A load-break switch and an earthing switch share one 10 kV cubicle, and only one may ever be closed. This part enforces that, moved by hand.

The two shafts are 353.6 mm apart on a 45° line, the earthing shaft lower. Each carries a disc of 70 mm radius with a notch 15 deep and 27 wide, which faces the other shaft only when its switch is open. Depths from the front panel are 17.5 to 25.5 for the earthing disc and 66 to 78 for the switch disc. The switch's hand lever, at 52 to 64, has the same outline there with a notch 29 wide, and must be barred too.

Two fixed shoulders, 10 in diameter and 26 long, stand 50 either side of the midpoint. A grip with an M10 stud goes at the middle. Let go, the part must drop back and bar the earthing switch. Someone may force the barred earthing lever with 400 N at 340 mm.

Indoor use; 120 a year.

The interlock rests on one length. The gap between the discs is 353.6 - 140 = 213.6 mm and the bar is 227.6 mm long, so one end is always in a notch. With 15 mm of travel it clears the other disc by 0.5 mm.

The bar is 25 x 25 mm, which reaches the earthing disc. At the switch end a nose stands out to 77.5 mm from the panel, far enough to enter both the hand lever and the switch disc. Bar and nose are laser-cut as one profile from 25 mm S355 plate, then zinc-plated.

Two slots, 16.3 mm wide, are milled across it for 16 mm pins, which take the place of the 10 mm shoulders; their ends set the travel. The slope lets the bar fall back toward the earthing disc.

A forced earthing lever presses on the end with 400 x 340 / 62.5 = 2.2 kN. That acts 64 mm beyond the nearer shoulder and bends the slotted section to about 74 MPa. The same 2.2 kN crosses the slot through the two walls beside it, which are 4.35 mm thick and straight for 14.7 mm. Each is bent by 1.1 kN x 7.35 mm = 8 Nm, which adds about 100 MPa and makes about 175 MPa. The pin bears on one wall near its outer edge, which adds some more. That is too close to the 225 MPa at which S235 yields in this thickness, so the plate is S355, which yields at 345 MPa. The bar holds, but 10 mm shoulders of mild steel would not. The bar pries against the farther shoulder, 100 mm behind, so the nearer one takes 2.2 x 164 / 100 = 3.6 kN. The disc presses 21.5 mm out from the panel, which puts 3.6 x 21.5 = 77 Nm on the root of the nearer shoulder and would bend its 10 mm to about 780 MPa, over three times the yield, so the interlock could be forced. The panel's designer is therefore asked for 16 mm pins of S355 in the same two places, standing out the same 26 mm, set through the panel and welded from behind, since a threaded neck would be thinner than the pin. That brings them down to about 190 MPa, against a yield of 355 MPa. A 24 mm washer screwed to the end of each pin keeps the bar on. The bar fits only these pins. The M10 thread for the grip is at the middle.

The model, in build123d:

```python
"""Blocking slider. Too long to clear the discs on both shafts at once; its nose bars the switch lever too. x points to the earthing lever.
y = 0 is the bar's rear face, 0.5 mm in front of the panel, and -y points away from the panel."""

from math import hypot
from build123d import *

MV_D = 800
SHAFT_STEP = 250
FRONT_T = 8
FACE_Y = -MV_D - FRONT_T
DISC_R = 70
NOTCH = 15
HAND_T = 12
TRIP_SPRING_Y, LATCH_Y, ARM_Y, HAND_Y, DISC_Y, SWITCH_SPRING_Y = (FACE_Y - d for d in (22, 33, 43, 52, 66, 112))  # axes of springs, rear faces of plates
GUIDE_D = 16  # pins welded into the panel, which guide the bar
SLIDER_W = 25
GUIDE_SPAN = 100
GRIP_STUD = 10
PLANES = {"X": (Plane.YZ, 1), "Y": (Plane.XZ, -1), "Z": (Plane.XY, 1)}  # a sketch's axes: y z, x z, x y
CUT = Mode.SUBTRACT
FAR = 8000
ORIGIN = [(0, 0)]


def grid(us, vs):
    return [(u, v) for u in us for v in vs]


def pair(apart, middle=0):
    return [middle - apart / 2, middle + apart / 2]


def outline(points, r=0):
    with BuildSketch() as s:
        with BuildLine():
            Polyline(*points, close=True)
        make_face()
        if r:
            fillet(s.vertices(), r)
    return s.sketch


def circles(d, at=ORIGIN):
    with BuildSketch() as s:
        with Locations(*at):
            Circle(d / 2)
    return s.sketch


def slots(length, w, at=ORIGIN, angle=0):
    with BuildSketch() as s:
        with Locations(*at):
            SlotCenterToCenter(length, w, rotation=angle)
    return s.sketch


def prism(axis, sketch, start, end, mode=Mode.ADD):
    """Extrudes a sketch along an axis of the part that is being built."""
    plane, sign = PLANES[axis]
    extrude(plane.offset(sign * start) * sketch, amount=end - start, dir=plane.z_dir * sign, mode=mode)


def holes(axis, d, at=ORIGIN, start=-FAR, end=FAR):
    if at:
        prism(axis, circles(d, at), start, end, CUT)


def length_of(axis, section, start, end, *drilled):
    """A length of one section, or a flat blank; drilled: the arguments of holes() for each pattern."""
    with BuildPart() as p:
        prism(axis, section, start, end)
        for pattern in drilled:
            holes(*pattern)
    return p.part


def slider_blank():
    half, nose = (hypot(SHAFT_STEP, SHAFT_STEP) - 2 * DISC_R + NOTCH - 1) / 2, DISC_Y - HAND_T - FACE_Y + 1
    corners = [(-half, 0), (-half, nose), (25 - half, nose), (35 - half, -SLIDER_W), (half, -SLIDER_W), (half, 0)]
    return length_of("Z", outline(corners), *pair(SLIDER_W))


with BuildPart() as p:
    add(slider_blank())
    prism("Y", slots(NOTCH - 0.3, GUIDE_D + 0.3, grid(pair(GUIDE_SPAN), [0])), -SLIDER_W, 0, CUT)
    holes("Y", GRIP_STUD)

result = p.part
```
